The inner wheel bearing of a floor cart needs a cover that keeps grease in and scale dust out where the shaft passes through. Heights in mm from the housing's outer face:

- housing bore 160; the bearing's outer ring ends at -10 and must be free to float 2 outward;
- a sleeve 90 in diameter turns with the shaft, with a collar of 105 between -10 and -2;
- shaft seal 90 × 110 × 12;
- six M8 threads on a 182 circle;
- heads of the housing's own bolts begin at radius 108;
- a grease hose arrives on an M6 elbow that stands 14 above its seat;
- a gearbox's bolt heads pass at +40.

The shaft turns at 14 rpm. No load but the seal's. 80 a year.

The float sets the spigot. It enters the bore by 8 mm and so stops 2 mm short of the bearing's ring. At 159.94 mm diameter it centres the seal on the shaft.

Inside, a 146 mm recess clears the turning collar and holds grease. The seal is pressed in from the bearing side against a 3 mm lip, so it cannot be pushed out. To house its 12 mm, the middle rises to 18 mm while the flange stays at 12. With the elbow that makes 32 mm, under the 40 available.

The flange is 205 mm across, just inside the bolt heads, with six 9 mm holes. An M6 hole at radius 62 leads into the recess.

I cast it in ductile iron, which gives the stepped ring near its shape. Spigot, seat and faces are then turned.

The part in FreeCAD (millimetres):

```python
"""Seal cover."""

import math
import FreeCAD as App
import Part
from FreeCAD import Vector

HEAVY_T = 25
SLIP = 0.03  # comes off the shaft of a slip fit
BEARING = (90, 160, 40)  # 22218
COVER_SEAL = (90, 110, 12)
CHEEK_IN = 165
CHEEK_OUT = CHEEK_IN + HEAVY_T
BEARING_IN = 160
HOUSING_T = 20
BEARING_OUT = BEARING_IN + BEARING[2]
HOUSING_FACE = CHEEK_OUT + HOUSING_T
COVER_D, COVER_T, COVER_BOSS, COVER_H, COVER_ROOM, COVER_PCD, NIPPLE_R = 205, 12, 156, 18, 146, 182, 62
FLOAT = 2
CLEAR = {3: 3.4, 4: 4.5, 5: 5.5, 6: 6.6, 8: 9, 12: 13.5, 16: 18, 20: 22}


def polar(r, angle):
    return r * math.cos(math.radians(angle)), r * math.sin(math.radians(angle))


def ring_of(pcd, count, start=0):
    return [polar(pcd / 2, start + 360 * k / count) for k in range(count)]


def holes(piece, points, d):
    """Through holes along z in the piece."""
    box = piece.BoundBox
    drills = [Part.makeCylinder(d / 2, box.ZLength + 2, Vector(x, y, box.ZMin - 1)) for x, y in points]
    return piece.cut(drills)


def broken(corners):
    """An outline whose corners may carry a third number, the size of their chamfer."""
    points = []
    for k, corner in enumerate(corners):
        here = Vector(*corner[:2])
        if len(corner) == 2:
            points.append(corner)
            continue
        for other in (corners[k - 1], corners[(k + 1) % len(corners)]):
            step = here + (Vector(*other[:2]) - here).normalize() * corner[2]
            points.append((step.x, step.y))
    return points


def half_section(corners):
    """The face of a round piece, from (radius, z) corners."""
    points = [Vector(r, 0, z) for r, z in broken(corners)]
    return Part.Face(Part.makePolygon(points + points[:1]))


COVER_SCREWS = ring_of(COVER_PCD, 6)
INNER_NIPPLE = (-NIPPLE_R, 0)


def cover(spigot, nipple, inside):
    """A bearing cover on z = 0; inside runs from its top face down to the spigot's end."""
    r = BEARING[1] / 2 - SLIP
    section = half_section([(COVER_ROOM / 2, -spigot), (r, -spigot, 1), (r, 0), (COVER_D / 2, 0, 0.5), (COVER_D / 2, COVER_T, 1), (COVER_BOSS / 2, COVER_T), (COVER_BOSS / 2, COVER_H, 1), *inside])
    piece = section.revolve(Vector(0, 0, 0), Vector(0, 0, 1), 360)
    piece = holes(piece, COVER_SCREWS, CLEAR[8])
    return holes(piece, [nipple], 6)


SEAL_START = COVER_H - 3 - COVER_SEAL[2]

lip, seat, floor = COVER_SEAL[0] / 2 + 3, COVER_SEAL[1] / 2, SEAL_START + COVER_SEAL[2]

result = cover(HOUSING_FACE - BEARING_OUT - FLOAT, INNER_NIPPLE, [(lip, COVER_H), (lip, floor), (seat, floor), (seat, SEAL_START, 0.5), (COVER_ROOM / 2, SEAL_START)])
Part.show(result)
```
